Our 1,000 V, 630 A knife switch has three poles, 80 mm apart. Each needs an insulating body that carries its warm copper and backs the earthed drive shaft. Positions are from the shaft's axis.

- Copper: an upper and a lower plate, 50 x 4 mm, 35 mm apart, with back faces 21 mm in front. Each has four M6 clearance holes, 36 mm apart across, at 31.5 and 60.5 mm above or below.
- Frame: M6 tie rods, 9 mm in front and behind, 86 mm above and below. Spacers 20 mm long part the bodies; their spigots, 29.7 x 15.7 x 2 mm, surround each rod pair.
- Shaft: 12 mm, fitted from behind with its cranks on. A jammed blade can load it with 3.7 kN, forwards or backwards.
- Live to earthed metal: 8 mm through air, 14 mm over surfaces.
- The mounting panel is 37 mm behind.
- Dry cabinet; 30,000 a year.

The body has to insulate, stay stiff against warm copper and hold a steel shaft. Compression-moulded BMC does all three, as it is a thermoset and does not soften.

The 80 mm pitch less a 20 mm spacer leaves 60 mm of width. The mould closes from the two sides. Pockets 27 mm deep leave a 6 mm web between them, and the slots for square nuts open sideways too, so both come out with the mould halves. A slide forms the plate seat and its screw holes. Slots 10.3 mm wide stop the 10 mm nuts turning, and a rear wall screens these live nuts from the panel. Ribs 50.3 mm apart line up the plates.

Between copper and shaft stand 12 mm of BMC. The shaft enters a 14 mm opening and lifts into a hook on a 12 mm web. If one base took the whole jam load, 3,700 N x 6.3 mm on 12 x 13.7 mm would give 62 MPa, which needs a test.

CAD program (FreeCAD, mm):

```python
"""Pole base, about the shaft's axis: x runs back, y up and z across, whatever the Y and Z in the names."""

import math

import FreeCAD as App
import Part
from FreeCAD import Vector

SIDES = (-1, 1)
DRAFT, POCKET_DRAFT = 0.6, 1.5
M6_HOLE = 6.6
PLATE_W = 50
PLATE_T = 4
PLATE_GAP = 35
SCREW_X, SCREW_ROWS = 18, (14, 43)
SCREWS = [(s * SCREW_X, row) for row in SCREW_ROWS for s in SIDES]
SHAFT_Y, FRAME_D, FRAME_H = 25, 36, 196
ROD_Y = 9
ROD_Z = 86
ROD_PAIR = [(s * ROD_Y, 0) for s in SIDES]
RODS = [(u, v) for v in (ROD_Z, -ROD_Z) for u, _ in ROD_PAIR]
BASE_W, BASE_WEB, BASE_BACK = 60, 6, 21
SEAT_W, SEAT_L, RIB_H, RIB_DRAFT = PLATE_W + 0.3, 154, 3, 15  # the feet of the ribs line a pole's two plates up
SEAT = PLATE_T - SHAFT_Y
SEAT_HOLES = [(s * (PLATE_GAP / 2 + row), x) for x, row in SCREWS for s in SIDES]
NOTCH_FLOOR, NOTCH_HALF = -9, 18  # the shaft lies in a notch in the back of each base
HOOK_T, HOOK_R, HOOK_LIP = 12, 6.3, 4  # a hooked web in the notch backs the shaft against the links' push and pull
HOOK = [(NOTCH_FLOOR - 1, -NOTCH_HALF - 1, 0), (-HOOK_R, -NOTCH_HALF - 1, 0), (-HOOK_R, HOOK_R, 6), (HOOK_R, HOOK_R, 6), (HOOK_R, -HOOK_LIP, 1),
        (BASE_BACK - 1, -HOOK_LIP, 3), (BASE_BACK - 1, NOTCH_HALF + 1, 0), (NOTCH_FLOOR - 1, NOTCH_HALF + 1, 0)]
POCKET, POCKET_Y, POCKET_AT, POCKET_DEPTH = (22, 49), 4.5, 47.5, (BASE_W - BASE_WEB) / 2
MOUTH, MOUTH_Y, MOUTH_DEPTH = (12, 46), -9.5, 5
BAY, BAY_Y, BAY_AT = (13, 12), -10, (PLATE_GAP + sum(SCREW_ROWS)) / 2  # between the nut slots
NUT_FLOOR, NUT_SLOT_END = SEAT + 6, SCREW_X - 5.2
NUT_SLOT, TIP_SLOT = (5.4, 10.3), (11, M6_HOLE)  # a T-slot: its walls keep the nut from turning, its ledges from falling back
ROD_POCKET = (30, 16)


def profile(corners, z, inset=0):
    """A wire at height z from counterclockwise, square (u, v, radius) corners, with its sides moved in by inset."""
    points = [Vector(u, v, z) for u, v, _ in corners]
    arcs, ends = [], []
    for i, (_, _, radius) in enumerate(corners):
        before = (points[i] - points[i - 1]).normalize()
        after = (points[(i + 1) % len(points)] - points[i]).normalize()
        turn = before.cross(after).z  # 1 at an outer corner, -1 at an inner one
        inward = after - before
        corner = points[i] + inward * (turn * inset)
        if radius:
            r = radius - turn * inset
            start, end = corner - before * r, corner + after * r
            middle = corner + inward * (r * (1 - math.sqrt(0.5)))
            arcs.append(Part.Arc(start, middle, end).toShape())
            ends.append((start, end))
        else:
            arcs.append(None)
            ends.append((corner, corner))
    edges = []
    for i, arc in enumerate(arcs):
        if arc:
            edges.append(arc)
        edges.append(Part.LineSegment(ends[i][1], ends[(i + 1) % len(ends)][0]).toShape())
    return Part.Wire(edges)


def drafted(corners, z, height, taper):
    """A solid from z to z + height that narrows by the taper angle."""
    inset = abs(height) * math.tan(math.radians(taper))
    return Part.makeLoft([profile(corners, z), profile(corners, z + height, inset)], True, True)


def rectangle(at, size, radius):
    """The corners of a rectangle centred on a point."""
    (u, v), (a, b) = at, size
    return [(u - a / 2, v - b / 2, radius), (u + a / 2, v - b / 2, radius),
            (u + a / 2, v + b / 2, radius), (u - a / 2, v + b / 2, radius)]


half = [(NOTCH_FLOOR, NOTCH_HALF, 3), (BASE_BACK, NOTCH_HALF, 1), (BASE_BACK, SEAT_L / 2, 1), (FRAME_D / 2, SEAT_L / 2, 1),
        (FRAME_D / 2, FRAME_H / 2, 1.5), (-FRAME_D / 2, FRAME_H / 2, 1.5), (-FRAME_D / 2, SEAT_L / 2, 1),
        (SEAT - RIB_H, SEAT_L / 2, 1.5)]
base = drafted(half + [(u, -v, r) for u, v, r in reversed(half)], 0, BASE_W / 2, DRAFT)
for s in SIDES:
    # side pockets leave an I section; the rear wall screens the live nuts from the panel
    for at, size, depth in (((POCKET_Y, s * POCKET_AT), POCKET, POCKET_DEPTH), ((MOUTH_Y, s * POCKET_AT), MOUTH, MOUTH_DEPTH),
                            ((BAY_Y, s * BAY_AT), BAY, POCKET_DEPTH), ((0, s * ROD_Z), ROD_POCKET, POCKET_DEPTH)):
        base = base.cut(drafted(rectangle(at, size, 2), BASE_W / 2, -depth, POCKET_DRAFT))
    for row in SCREW_ROWS:
        y = s * (PLATE_GAP / 2 + row)
        ledge, tip = NUT_FLOOR + NUT_SLOT[0], NUT_FLOOR + TIP_SLOT[0]
        nut_half, tip_half = NUT_SLOT[1] / 2, TIP_SLOT[1] / 2
        slot = [(NUT_FLOOR, y - nut_half, 0), (ledge, y - nut_half, 0), (ledge, y - tip_half, 0), (tip, y - tip_half, 0),
                (tip, y + tip_half, 0), (ledge, y + tip_half, 0), (ledge, y + nut_half, 0), (NUT_FLOOR, y + nut_half, 0)]
        base = base.cut(drafted(slot, NUT_SLOT_END, BASE_W / 2, -DRAFT))
base = base.fuse(drafted(HOOK, 0, HOOK_T / 2, DRAFT)).removeSplitter()
base = base.fuse(base.mirror(Vector(0, 0, 0), Vector(0, 0, 1))).removeSplitter()

# the seat between the ribs, cut from beyond their tops
seat_top = SEAT - 2 * RIB_H
top_half = SEAT_W / 2 + 2 * RIB_H * math.tan(math.radians(RIB_DRAFT))
seat = Part.makePolygon([Vector(SEAT, -FRAME_H / 2, -SEAT_W / 2), Vector(SEAT, -FRAME_H / 2, SEAT_W / 2),
                         Vector(seat_top, -FRAME_H / 2, top_half), Vector(seat_top, -FRAME_H / 2, -top_half),
                         Vector(SEAT, -FRAME_H / 2, -SEAT_W / 2)])
base = base.cut(Part.Face(seat).extrude(Vector(0, FRAME_H, 0)))
for y, z in SEAT_HOLES:
    base = base.cut(Part.makeCylinder(M6_HOLE / 2, NUT_FLOOR - SEAT, Vector(SEAT, y, z), Vector(1, 0, 0)))
for x, y in RODS:
    base = base.cut(Part.makeCylinder(M6_HOLE / 2, BASE_W, Vector(x, y, -BASE_W / 2)))

result = base.removeSplitter()
Part.show(result)
```
